This is the body-side half of a toy puppy's left hind leg. It carries a motor and gear train that drive a wheel in the paw. 100,000 a year, indoors. Datum: hip axis on the joint with the outer half; x rearward, y up, z outward, in mm.

- Hip hub: 17 across, ending at z −19.5, with flats 1.2 deep facing 17°, 197° and 287°. It turns the leg with up to 0.4 N m; the motor's lead comes through it. A 5 mm post on its end, 6 mm from the axis at 107°, runs on to z −4, into a 7.2 mm sleeve of the outer half that reaches in to z −7.
- The body's seat is at z −22, with a 22 mm ring 0.4 proud.
- Motor: 20.1 across, 15.1 over flats that face −73°; axis (1.8, −5.7), z −17.2 to 7.8.
- Gear pins, 2 across: position, z range, gear's inner face: (5.0, −16.5) 1 to 15, 6.3; (9.0, −27.4) −2.5 to 11.5, 3.3; (8.7, −37.1) −3.5 to 6.5, 3.8; (1.6, −49.2) −1.5 to 8.5, 3.8. The third has no outer bearing and carries 24 N.
- Wheel: axle 2 across at (−3, −64), from z −10; hub and 24 mm tyre from −4.5.
- Outer half: holds the motor's nose and the outer ends of the axle and of all pins but the third. Its three screw bosses, 4.4 across, reach in to z −1 at (10, 10), (−8.5, −20.5) and (−14, −52.5).
- Leg pull: 70 N.

The gears' positions depend on this half, so the seats of the pins, the motor and the axle are moulded in one ABS piece. The outer half holds their far ends, but for the third pin's. Pins press into bosses that rise past the joint, to 0.2 mm under each gear. The holes taper, so a pin enters easily and grips at its foot.

The third pin stands alone against 24 N. Its boss is 5 mm across instead of 3.9, holds the pin over 7.1 mm, and its last 3 mm are bored parallel for a longer grip.

The motor lies in a cradle with walls of 1 to 1.5 mm, and has 0.1 mm of air at the cradle's foot and a little more toward the joint. The cradle is open toward the hip, where the lead arrives.

At the hip, a round drum with a 2 mm end wall reaches z −21.5, just clear of the body's ring. Its hole has three flats to match the hub's, so the leg's torque doesn't rest on a screw. A boss at the axle stops the wheel's hub after 0.2 mm, before the tyre can rub on the sole's slot. Three sleeves take the screws that close the leg.

CAD program (build123d, mm):

```python
"""Hind leg inner left. It is drawn with z toward the body, and mirrored at the end so that z points outward."""

import functools
import math
from bisect import bisect
from itertools import accumulate
from build123d import *

def spot(length, angle):
    return Vector(length * math.cos(math.radians(angle)), length * math.sin(math.radians(angle)))


def heading(a, b):
    return math.degrees(math.atan2(b.Y - a.Y, b.X - a.X))


def meeting(a, from_a, b, from_b, side):
    """The point at two given distances from a and b."""
    span = (b - a).length
    return a + spot(from_a, heading(a, b) + side * math.degrees(math.acos((from_a ** 2 + span ** 2 - from_b ** 2) / (2 * from_a * span))))


WALL, THIN = 2, 1.5
DRAFT, SKIN_DRAFT = 0.6, 1.5  # degrees
RELIEF = 0.5  # raised panels and grooves
FIT, PLAY, LEAD_IN = 0.1, 0.2, 0.4
FAR = 65  # beyond every skin
PILOT, CLEARANCE_HOLE, RECESS = 1.75, 2.4, 4.5
BOSS, SLEEVE, SPIGOT, SEAT = 4.4, 7, 1, 1.6
HIP = Vector(77, -4)  # from the shoulder axis
HOCK, HIND_AXLE = Vector(10, -33), Vector(-3, -64)  # from the hip axis
HIND_PARTING = 44
HIP_FACE = 22
LEG_GAP = 0.5
THIGH = [(0, 23), (-16, 16, 16, 16, 12.5, 2.6), (-23, 0, 23, 1, 16, 3), (-20, -15, 24, -12, 16.5, 3.2), (-10, -28, 23, -25, 16, 3.2),
         (-1, -35, 18, -34, 11.5, 2.8), (9, -38)]
SHANK = [(-3, -33, 22, -39, 10, 3), (-9, -42, 18, -49, 11, 3), (-18, -47, 14, -57, 13, 3), (-22, -56, 12.5, -65, 15, 3),
         (-15, -67, 8, -72.5, 13, 3), (-6, -75)]
SNOUT_WIDTH = 17
EAR_BOW = 75
EAR_CREST = -14
TORSO_SCREWS = [(-23, 7.5, 16), (-2.8, -18.4, 27.5), (20, 31, 10), (70, 27.5, 14), (94.5, -4, 20)]
THIGH_PATCH = [(-17, 21), (-8, 27), (2, 27), (3, 15), (-1, 7), (-8, 9)]
LEG_BARREL = 18.5
HOCK_R, TOE_HALF, TOE_HIGH = 12.5, 8, 1.2
HIND_TOE = [(-28, -64), (-26, -42), (-11, -46), (-10, -68)]
HIND_SCREWS = [(10, 10, 12), (-8.5, -20.5, 9), (-14, -52.5, 9)]
SOLE_SLOT = 29
DRIVER_WAY = 4.6  # through the right legs to the torso's screws
TOE_FLAT = (-144, 11)
WHEEL_D = 24
TYRE_Z = (-4.5, 3.5)
PIN_D = 2
PIN_SEAT = 1.96
PIN_BOSS = 4
WHEEL_AXLE = 20
GRIP_BORE, GRIP_LONG, GRIP_BOSS = 1.97, 3, 5  # the seat of the one pin that is held at one end only
MODULE = 0.5
SHIFT = 0.4
WHEEL_PINION = 8
BIG = 36
SMALL = 10
IDLER = 28
WHEEL_GEAR = 34
FACE_WIDTH, PINION_WIDTH, GEAR_STEP, FIRST_GEAR = 2.5, 3.5, 3, 2  # the first wheel lies so far off the motor's face
MOTOR_D = 20.1
MOTOR_FLATS = 15.1
MOTOR_LONG = 25
MOTOR_NOSE = (6.1, 1.6)


def centres(pinion, wheel, shift=SHIFT):
    return MODULE * ((pinion + wheel) / 2 + shift)


THIGH_WAY, THIGH_MOTOR_Z = -73, 7.8
THIGH_MOTOR = spot(6, THIGH_WAY)
THIGH_GEARS = [THIGH_MOTOR + spot(centres(WHEEL_PINION, BIG), THIGH_WAY)]
THIGH_GEARS += [THIGH_GEARS[0] + spot(centres(SMALL, BIG), -70)]
THIGH_IDLERS = [THIGH_GEARS[1] + spot(centres(SMALL, IDLER), -92)]
THIGH_IDLERS += [meeting(THIGH_IDLERS[0], centres(IDLER, IDLER, 0), HIND_AXLE, centres(IDLER, WHEEL_GEAR, 0), -1)]
IDLER_Z = THIGH_MOTOR_Z + FIRST_GEAR - 2 * GEAR_STEP
THIGH_PINS = [(15, 14), (11.5, 14), (IDLER_Z + FACE_WIDTH + PLAY, 10), (8.5, 10)]  # upper end and length
CRANK_R = 7
CRANK_REACH = 16.5
LEG_SWING = 2 * math.degrees(math.asin(CRANK_R / CRANK_REACH))
HUB_D = 17
HUB_FLAT, HUB_FLATS = 1.2, (90, 180, 270)  # depth, and degrees from the post
HUB_POST = 5
POST_ORBIT = 6
POST_HIGH, POST_SOCKET = 15.5, 3
HUB_END = LEG_GAP + WALL
THIGH_POST_WAY = THIGH_WAY + 180
BOX_WALL = 1.4
BOX_GAP = 0.4


def spline(knots, rows):
    """The natural cubic spline through rows of numbers."""
    steps = [b - a for a, b in zip(knots, knots[1:])]
    bends = [[0.0] * len(rows[0]) for _ in rows]
    for _ in range(40):
        for k in range(1, len(rows) - 1):
            g, h = steps[k - 1], steps[k]
            bends[k] = [(6 * ((c - b) / h - (b - a) / g) - g * p - h * q) / (2 * (g + h))
                        for a, b, c, p, q in zip(*rows[k - 1:k + 2], bends[k - 1], bends[k + 1])]

    def at(s):
        k = min(max(bisect(knots, s) - 1, 0), len(steps) - 1)
        h, t = steps[k], (s - knots[k]) / steps[k]
        return [a + (b - a) * t - h * h * t * (1 - t) * (p * (2 - t) + q * (1 + t)) / 6
                for a, b, p, q in zip(rows[k], rows[k + 1], bends[k], bends[k + 1])]
    return at


def surface(rows, bow=0):
    """The point (s along the rows, t from 0 to pi across) of a sculpted body, and the length of s."""
    full = [(*r, *r, 0, 2, 2, 0) if len(r) == 2 else (*r[:5], *(r[5] if isinstance(r[5], tuple) else (r[5], r[5])),
                                                      r[6] if len(r) > 6 else 0) for r in rows]
    for tip in (0, -1):  # the outline runs through a tip from one side to the other
        if len(rows[tip]) == 2:
            beyond = [(r[2], r[3], r[0], r[1], -r[4], r[6], r[5], -r[7]) for r in (full[3:0:-1] if tip == 0 else full[-2:-5:-1])]
            full = beyond + full if tip == 0 else full + beyond
    knots = [0, *accumulate(math.hypot((math.dist(a[:2], b[:2]) + math.dist(a[2:4], b[2:4])) / 2, (a[4] - b[4]) / 2)
                            for a, b in zip(full, full[1:]))]
    first = 3 * (len(rows[0]) == 2)
    row = functools.cache(spline([k - knots[first] for k in knots], full))

    def point(s, t):
        ax, ay, bx, by, high, na, nb, snout = row(s)
        half, c, r = math.hypot(bx - ax, by - ay) / 2, -math.cos(t), math.sin(t)
        n = max((na + nb) / 2 + (nb - na) / 2 * c, 2)
        size = (abs(c) ** n + abs(r) ** n) ** (-1 / n)
        c, r = c * size * (1 - math.tan(math.radians(SKIN_DRAFT)) * r * size * high / half), r * size
        x, y = (ax + bx + c * (bx - ax)) / 2, (ay + by + c * (by - ay)) / 2
        z = r * (high + snout * math.exp(-(c * half / SNOUT_WIDTH) ** 2))
        return Vector(x, y, z + bow * (math.sqrt(EAR_BOW ** 2 - (y - EAR_CREST) ** 2) - EAR_BOW if bow else 0))
    return point, knots[first + len(rows) - 1] - knots[first]


def inward(point, s, t):
    """The unit normal of a sculpted body; it points in or out, depending on the way the rows run."""
    return (point(s + 0.01, t) - point(s - 0.01, t)).cross(point(s, t + 0.002) - point(s, t - 0.002)).normalized()


def body(rows, inset=0.0, bow=0, sections=22, across=14):
    """The sculpted body above z = 0, inset under its skin, with a skirt below the parting that the piece trims off."""
    point, length = surface(rows, bow)
    sense = -math.copysign(1, inward(point, length / 2, math.pi / 2).Z)
    start, end = (1.2 + inset / 3 if len(rows[k]) == 2 else 1.6 * inset for k in (0, -1))
    wires = []
    for k in range(sections + 1):
        s = start + (length - start - end) * k / sections
        turns = [math.pi * j / across for j in range(across + 1)]
        ring = [point(s, t) + inward(point, s, t) * sense * inset for t in turns]
        wide = ring[-1] - ring[0]
        drop = Vector(0, 0, -1.5 - inset / 4) - wide.normalized() * 0.04
        ring = [ring[0] + drop, *ring, ring[-1] + Vector(-drop.X, -drop.Y, drop.Z)]
        if k in (0, sections):  # flat ends, with draft
            out = Vector(wide.Y, -wide.X).normalized()
            out *= math.copysign(1, out.dot(point(s + 1, 0) + point(s + 1, math.pi) - point(s, 0) - point(s, math.pi)) * (1 if k else -1))
            out = (out + Vector(0, 0, 0.03)).normalized()
            if len(rows[-1 if k else 0]) == 2:
                middle = (ring[1] + ring[-2]) / 2
            else:
                middle = max(ring, key=out.dot) if inset > 0 else (point(s, 0) + point(s, math.pi)) / 2
            ring = [p - out * out.dot(p - middle) for p in ring]
        arch = Edge.make_spline(ring, parameters=[-0.6, *range(across + 1), across + 0.6])
        wires.append(Wire([arch, Edge.make_line(ring[-1], ring[0])]))
    return Solid.make_loft(wires)


def scaled(rows, height, fuller=0.0):
    """The same outline with another height and fullness."""
    return [r if len(r) == 2 else (*r[:4], r[4] * height, r[5] + fuller) for r in rows]


def flat(at, z=0):
    x, y, *_ = at
    return Vector(x, y, z)


def post(at, d, root, tip, draft=DRAFT):
    """A boss or core pin from z = root to z = tip, where it is d across."""
    plane, high = Plane(flat(at, root), x_dir=(0.8, 0.6, 0), z_dir=(0, 0, tip - root)), abs(tip - root)
    return Solid.make_cone(d / 2 + high * math.tan(math.radians(draft)), d / 2, high,
                           plane) if draft else Solid.make_cylinder(d / 2, high, plane)


def rod(at, d, z0, z1):
    return post(at, d, z0, z1, 0)


def rib(a, b, thick, root, tip, draft=DRAFT):
    """A straight wall from a to b that rises from z = root to z = tip, where it has its sizes."""
    a, b, high = flat(a, root), flat(b, root), abs(tip - root)
    along, up = (b - a).normalized(), Vector(0, 0, tip - root).normalized()
    grow, long = high * math.tan(math.radians(draft)), (b - a).length
    plane = Plane(a - along * grow - along.cross(up) * (thick / 2 + grow), x_dir=along, z_dir=along.cross(up))
    return Solid.make_wedge(long + 2 * grow, high, thick + 2 * grow, grow, grow, long + grow, thick + grow, plane)


def block(x0, x1, y0, y1, root, tip, draft=DRAFT):
    return rib((min(x0, x1), (y0 + y1) / 2), (max(x0, x1), (y0 + y1) / 2), abs(y1 - y0), root, tip, draft)


def across(at, angle, half, near, far, root, tip, draft=DRAFT):
    """A wall square to the direction angle, between near and far along it."""
    middle, side = flat(at) + spot((near + far) / 2, angle), spot(half, angle + 90)
    return rib(middle - side, middle + side, far - near, root, tip, draft)


def prism(face, z0, z1):
    return Solid.extrude(Pos(0, 0, z0) * face, (0, 0, z1 - z0))


def panel(points, corner=1.0, z0=-1, z1=FAR):
    """A prism on a polygon with round corners."""
    with BuildSketch() as outline:
        Polygon(*points, align=None)
        fillet(outline.vertices(), corner)
    return prism(outline.face(), z0, z1)


def barrel(at, radius, high, edge):
    """A drum on the parting with a round edge."""
    with BuildPart() as drum:
        add(post(at, 2 * radius, -2.5, high, SKIN_DRAFT))
        fillet(drum.edges().filter_by(GeomType.CIRCLE).sort_by(Axis.Z)[-1], edge)
    return drum.part


def hollowed(skin, room, inside=()):
    """A half shell: the skin above the parting less its room, with the bosses and ribs that stand in the room or reach past the parting."""
    with BuildPart() as core:
        add(room)
        add(list(inside), mode=Mode.SUBTRACT)
    with BuildPart() as shell:
        add(skin)
        add(block(-200, 200, -200, 200, -FAR, 0, 0), mode=Mode.SUBTRACT)
        add(core.part, mode=Mode.SUBTRACT)
        for feature in inside:
            if feature.bounding_box().min.Z < -0.01:
                add(feature & block(-200, 200, -200, 200, -FAR, 0, 0))
    return shell.part


def boss(at, joint=0.0, top=FAR):
    """Takes a screw's thread; its end is a spigot in the other half's sleeve."""
    return post(at, BOSS, top, joint - SPIGOT)


def pilot(at, joint, depth):
    return post(at, PILOT - 2 * depth * math.tan(math.radians(DRAFT)), joint - SPIGOT - 1, joint - SPIGOT + depth)


def sleeve(at, tip=0.0, top=FAR):
    """Takes a screw's head at the foot of a deep recess."""
    return post(at, SLEEVE, top, tip)


def mouth(at, d, z):
    """The lead-in chamfer of a hole that runs up from z."""
    return post(at, d - 2 * FIT, z, z + LEAD_IN + FIT, 45)


def sleeve_bores(at, tip=0.0, socket=SPIGOT, socket_d=BOSS):
    seat, bore = tip + socket + SEAT, socket_d + 1.5 * FIT
    return [post(at, bore, tip - 0.5, tip + socket), rod(at, CLEARANCE_HOLE, tip, seat + 1), post(at, RECESS, FAR, seat),
            mouth(at, bore, tip)]


def gear_room(teeth):
    return MODULE * (teeth + 2) + 2 * BOX_GAP


def hub_hole(post_way, depth):
    """The leg's seat on its hub: round, with three flats."""
    flats = [across((0, 0), post_way + way, HUB_D, HUB_D / 2 - HUB_FLAT + FIT / 2, HUB_D, 0, FAR, 0) for way in HUB_FLATS]
    return rod((0, 0), HUB_D + FIT, depth - WALL - 1, depth + 1) - flats


def post_sleeve(post_way, parting, face):
    """The outer half's sleeve over the hub's post, and its bores."""
    at, tip = spot(POST_ORBIT, post_way), face + HUB_END + POST_HIGH - POST_SOCKET - parting
    return post(at, SLEEVE + 0.2, FAR, tip), sleeve_bores(at, tip, POST_SOCKET, HUB_POST)


def driver_tube(axis):
    """The tube in a right leg through which a driver reaches the torso's screw behind it, and its bore."""
    at = min((flat(screw) - axis for screw in TORSO_SCREWS), key=abs)
    return post(at, SLEEVE + PLAY, FAR, 0), post(at, DRIVER_WAY, FAR, 0)


def floor_cut(axle, way, reach):
    return across(axle, way, 20, reach, 2 * reach, 25, -1, SKIN_DRAFT)


def thrust_boss():
    """The inner half's boss for the axle: the wheel's hub runs against it, and keeps the tyre off the slot's edge."""
    return post(HIND_AXLE, BOSS, FAR, -TYRE_Z[0] + PLAY)


def sole_slot(outer):
    """The opening through which the tyre, and no more, reaches the floor."""
    tyre = TYRE_Z[1] + BOX_GAP if outer else 0.6 - TYRE_Z[0]
    well = post(HIND_AXLE, WHEEL_D + 1, -3, tyre)
    return [across(HIND_AXLE, -90 - LEG_SWING / 2, SOLE_SLOT / 2, 3, 20, -3, tyre), well if outer else well - thrust_boss()]


def motor_room(at, way, z0, z1, more=0.0, draft=DRAFT):
    """The section of a size 130 can, its flats facing way."""
    half = (MOTOR_FLATS + PLAY) / 2 + more
    return post(at, MOTOR_D + PLAY + 2 * more, z0, z1, draft) & across(at, way, MOTOR_D, -half, half, z0, z1, draft)


def hind_half(outer, right):
    depth = HIND_PARTING - HIP_FACE - LEG_GAP
    thigh = THIGH if outer else scaled(THIGH, 1.15, 0.4)
    hock = 12.5 if outer else 11.5
    shroud, gear_top = gear_room(WHEEL_GEAR) + 2 * BOX_WALL, IDLER_Z + FACE_WIDTH + 2 * PLAY
    with BuildPart() as skin:
        add(body(thigh))
        add(panel(THIGH_PATCH, 2) & body(thigh, -RELIEF))
        if not outer:
            add(barrel((0, 0), LEG_BARREL, depth, 1))
        add(barrel(HOCK, HOCK_R, hock, 3.5))
        add(body(SHANK) + (panel(HIND_TOE, z1=TOE_HALF) & body(SHANK, -TOE_HIGH)))
        if outer:
            add(barrel(HIND_AXLE, shroud / 2, gear_top + BOX_WALL, 1))
    with BuildPart() as room:
        add(body(thigh, WALL))
        if not outer:
            add(post((0, 0), 2 * (LEG_BARREL - WALL), -3, depth - WALL, SKIN_DRAFT))
        add(barrel(HOCK, HOCK_R - WALL, hock - WALL, 3.5 - WALL))
        add(body(SHANK, WALL))
    pins = list(zip((*THIGH_GEARS, *THIGH_IDLERS), THIGH_PINS))
    wheels = [THIGH_MOTOR_Z + FIRST_GEAR, THIGH_MOTOR_Z + FIRST_GEAR - GEAR_STEP, IDLER_Z, IDLER_Z]
    ends = [THIGH_MOTOR + spot(7.5, THIGH_WAY + way * 90) for way in (1, -1)]
    if outer:
        tube, cuts = post_sleeve(THIGH_POST_WAY, HIND_PARTING, HIP_FACE)
        inside = [tube, *[boss(at) for at in HIND_SCREWS], *[post(at, 3, FAR, THIGH_MOTOR_Z) for at in ends],
                  post(HIND_AXLE, BOSS, FAR, gear_top)]
        cuts += [*[pilot(at, 0, at[2]) for at in HIND_SCREWS], post(HIND_AXLE, PIN_D, 0, WHEEL_AXLE / 2 + FIT)]
        # A collar, open toward the first wheel, holds the motor's nose against the teeth's force.
        nose = MOTOR_NOSE[0] + FIT / 2
        inside += [post(THIGH_MOTOR, nose + 2 * THIN, FAR, THIGH_MOTOR_Z) - post(THIGH_GEARS[0], gear_room(BIG) - 1, 0, FAR)
                   - post(THIGH_MOTOR, nose - 2 * (FAR - THIGH_MOTOR_Z) * math.tan(math.radians(DRAFT)), 0, FAR)]
        cuts += [mouth(THIGH_MOTOR, nose, THIGH_MOTOR_Z)]
        # A shroud shuts the wheel's gear in, but for its mesh.
        inside += [post(HIND_AXLE, shroud, FAR, TYRE_Z[1] + BOX_GAP) - post(THIGH_IDLERS[1], gear_room(IDLER) - 1, 0, FAR)
                   - post(HIND_AXLE, gear_room(WHEEL_GEAR) - 0.2, 0, 20)]
        cuts += [post(HIND_AXLE, gear_room(WHEEL_GEAR), -3, gear_top - PLAY)]
        # The first idler lies under the wheel before it: a finger beside that wheel's teeth keeps its pin down.
        inside += [across(THIGH_IDLERS[0], heading(THIGH_GEARS[1], THIGH_IDLERS[0]), 1.5, PLAY, PLAY + THIN, FAR, THIGH_PINS[2][0] + FIT)]
        for k in (0, 1, 3):
            at, (top, _) = pins[k]
            inside += [post(at, PIN_BOSS - 0.1, FAR, wheels[k] + FACE_WIDTH + PLAY)]
            cuts += [rod(at, PIN_D + FIT / 2, 0, top + FIT)]
    else:
        back = MOTOR_LONG - THIGH_MOTOR_Z
        gaps = [across(THIGH_MOTOR, THIGH_WAY, half, near, far, -1, depth + 2)
                for half, near, far in ((20, -20, -5.5), (7.6, -10, 2.5), (4.2, 0, 20))]
        cradle = motor_room(THIGH_MOTOR, THIGH_WAY, depth, 0, THIN - 0.3, 1) - motor_room(THIGH_MOTOR, THIGH_WAY, -1, back) - gaps
        inside = [*cradle.solids(), *[sleeve(at) for at in HIND_SCREWS], thrust_boss()]
        cuts = [hub_hole(THIGH_POST_WAY, depth), *[cut for at in HIND_SCREWS for cut in sleeve_bores(at)],
                post(HIND_AXLE, PIN_D, 0, WHEEL_AXLE / 2 + FIT)]
        for k, (at, (top, long)) in enumerate(pins):
            tip, floor = (PINION_WIDTH if k < 2 else 0) + PLAY - wheels[k], long - top
            if k == 2:
                inside += [post(at, GRIP_BOSS, FAR, tip)]
                cuts += [post(at, GRIP_BORE, -20, floor - GRIP_LONG), rod(at, GRIP_BORE, floor - GRIP_LONG, floor)]
            else:
                inside += [post(at, PIN_BOSS - 0.1, FAR, tip)]
                cuts += [post(at, PIN_SEAT, -20, floor)]
    access, way_in = driver_tube(HIP)
    with BuildPart() as half:
        add(hollowed(skin.part, room.part, inside + [access] * right))
        add([*sole_slot(outer), floor_cut(HIND_AXLE, *TOE_FLAT)], mode=Mode.SUBTRACT)
        add(cuts + [way_in] * right, mode=Mode.SUBTRACT)
    return half.part


part = hind_half(outer=False, right=False)
plane = Plane.XY

with BuildPart() as other:
    add(part)
    mirror(about=plane, mode=Mode.REPLACE)

result = other.part
```
